A drone's wing-folding gear and motor sit on an open deck behind its body. They need a removable, streamlined lid. Datum: the body's rear face and the body axis.
- Meets a body 94 mm wide, with its crown 35.5 mm above the axis, flush.
- The deck's top is 3 mm above the axis and its underside 2 mm below. Its half width is 42 mm at the datum, 37 at 67 mm aft and 30 at 101 mm.
- Two M3 screws come up through the deck 8 mm aft, 37.5 mm each side.
- Clear a crossbar 74 mm wide and 23 mm high at 20 to 27 mm aft, a screw head 30.7 mm high at 67 mm, and a motor of 46.4 mm diameter on the axis from 105 mm aft.
- Under that screw head turns a disc, 27.5 mm high, whose arm sweeps 34 mm to the sides and aft.
- Outside, clear the folded front wings, 36.5 mm above the axis, and the servos that swing under the deck, 3 mm below the axis. The right propeller blade folds forward along the side: its inner edge lies about 38 mm from the middle at 82 mm aft and 40.5 mm at 67 mm.
- A screwdriver enters from the right, 17.8 mm aft, at heights of 7.5 and 26.5 mm.
- Air from the motor must escape aft.
- Rain, light air loads and a launch at 32 g. 200 a year.

The loads are light: air, and at launch about 11 N from the cover's own 35 g or so, which the two screws carry easily. The shape is a tapering double curve, so I print it in PA12 and paint it. No tool is needed for 200 a year. The wall is 1.8 mm.

It starts on the body's own section and narrows over 128 mm to 55 mm wide, with a crown of 26.5 mm. At the motor that leaves 24.7 mm inside the crown against a radius of 23.2. At the tall screw head the inside is about 32 mm high against 30.7. The rear end stays open for the air. The turning disc clears the roof by about 1 mm, and the folded wings clear the crown by 1 mm. The folded propeller blade has only about 0.5 mm at the right side, which the spread of a print and the paint can use up, so I screw every cover on before it is painted, fold the blade, and sand the cover's side wherever the gap is under 0.3 mm.

The skirt ends 2 mm below the axis, level with the deck's underside, so it hides the deck's edge and stays 1 mm above the servos. Two 9 mm high bosses stand on the deck and take threaded inserts for the screws from below, which leaves the outside free of heads. Two 5 mm holes in the right side admit the screwdriver.

CAD program (FreeCAD, mm):

```python
"""Tail cover. x runs aft from the aircraft's nose tip, so the body's rear face lies at x = 733; y points right and z up from the body axis."""

import math
import FreeCAD as App
import Part
from FreeCAD import Vector

LEFT, RIGHT = -1, 1
TAIL_X = 733
HALF_W, CROWN_Z, BELLY_Z, EDGE_R, ROOF_SLOPE = 47, 35.5, 34, 4, 7
SEAM_LEAN = 1
COVER_WALL, SKIRT_Z = 1.8, -2
COVER_ROWS = [(TAIL_X, HALF_W, CROWN_Z, ROOF_SLOPE), (765, 44.5, 35.2, 9), (797, 40.5, 34.2, 9), (829, 34.5, 32, 12), (861, 27.5, 26.5, 32)]  # x, half width, crown, roof slope
COVER_SCREWS, COVER_BOSS = [(741, -37.5), (741, 37.5)], 9  # from below
KEYHOLE_D = 5
REAR_X = 800
REAR_Z = -36
PLATE_Z = -39
SLEEVE_DISC_Z, SHAFT_DISC_Z = -42.5, -61.5  # the two lock pins that the screwdriver draws back lie this far above REAR_Z, with the sign turned
BLOCK_X = (22.5, 47.5)
LOCK_GRIP = 50.9


def sin(degrees):
    return math.sin(math.radians(degrees))


def cos(degrees):
    return math.cos(math.radians(degrees))


def span(x, y, z):
    """A box between the limits given for each axis."""
    return Part.makeBox(*(abs(b - a) for a, b in (x, y, z)), Vector(min(x), min(y), min(z)))


def square_corner(half, crown, slope=ROOF_SLOPE, r=EDGE_R):
    """Height on the centre line, then (y, z, lean of the normal) at both ends of the edge radius."""
    y = half - r + r * sin(slope)
    z = crown - y * math.tan(math.radians((slope + SEAM_LEAN) / 2))
    return crown, y, z, slope, half, z - r * cos(slope), 90


def arcs(x, knots, inset, side):
    """Tangent arcs through (y, z, lean of the normal), moved in by the inset."""
    places = [(Vector(x, side * max(y - inset * sin(a), 0), z - inset * cos(a)), Vector(0, side * cos(a), -sin(a)), a) for y, z, a in knots]
    edges = []
    for (p, u, a), (q, v, b) in zip(places, places[1:]):
        handle = (q - p).Length / 3 / cos((b - a) / 4) ** 2
        curve = Part.BezierCurve()
        curve.setPoles([p, p + u * handle, q - v * handle, q])
        edges.append(curve.toShape())
    return edges


def section(x, upper, lower, inset=0.0):
    """A cross-section of roof, edge, side, edge and belly."""
    knots = [(0, upper[0], SEAM_LEAN), upper[1:4], upper[4:], (lower[4], -lower[5], 180 - lower[6]), (lower[1], -lower[2], 180 - lower[3]), (0, -lower[0], 180 - SEAM_LEAN)]
    return Part.Wire(arcs(x, knots, inset, RIGHT) + arcs(x, knots, inset, LEFT)[::-1])


LOCK_ZS = (SLEEVE_DISC_Z, SHAFT_DISC_Z)
KEY_X = (BLOCK_X[1] + LOCK_GRIP) / 2
REAR_KEYHOLES = [(REAR_X - KEY_X, REAR_Z - z + 1) for z in LOCK_ZS]


def keyhole(x, z):
    return Part.makeCylinder(KEYHOLE_D / 2, 30, Vector(x, HALF_W + 3, z), Vector(0, -1, 0))


def cover_skin(inset):
    rows = [(x + (k == len(COVER_ROWS) - 1) * bool(inset) - (k == 0) * bool(inset), *rest) for k, (x, *rest) in enumerate(COVER_ROWS)]
    wires = [section(x, square_corner(half, crown, slope), square_corner(half, BELLY_Z), inset) for x, half, crown, slope in rows]
    return Part.makeLoft(wires, True, False, False, 8)


DECK_TOP = REAR_Z - PLATE_Z

room = cover_skin(COVER_WALL)
for x, y in COVER_SCREWS:
    room = room.cut(span((x - COVER_BOSS / 2, x + COVER_BOSS / 2), (y - math.copysign(COVER_BOSS / 2, y), 2 * y), (DECK_TOP, DECK_TOP + COVER_BOSS)))

cover = cover_skin(0).cut(room)
cover = cover.common(span((TAIL_X - 10, COVER_ROWS[-1][0] + 10), (-2 * HALF_W, 2 * HALF_W), (SKIRT_Z, 2 * CROWN_Z)))
for x, y in COVER_SCREWS:
    cover = cover.cut(Part.makeCylinder(2, 10, Vector(x, y, DECK_TOP)))  # M3 inserts
for x, z in REAR_KEYHOLES:
    cover = cover.cut(keyhole(x, z))

result = cover
Part.show(result)
```
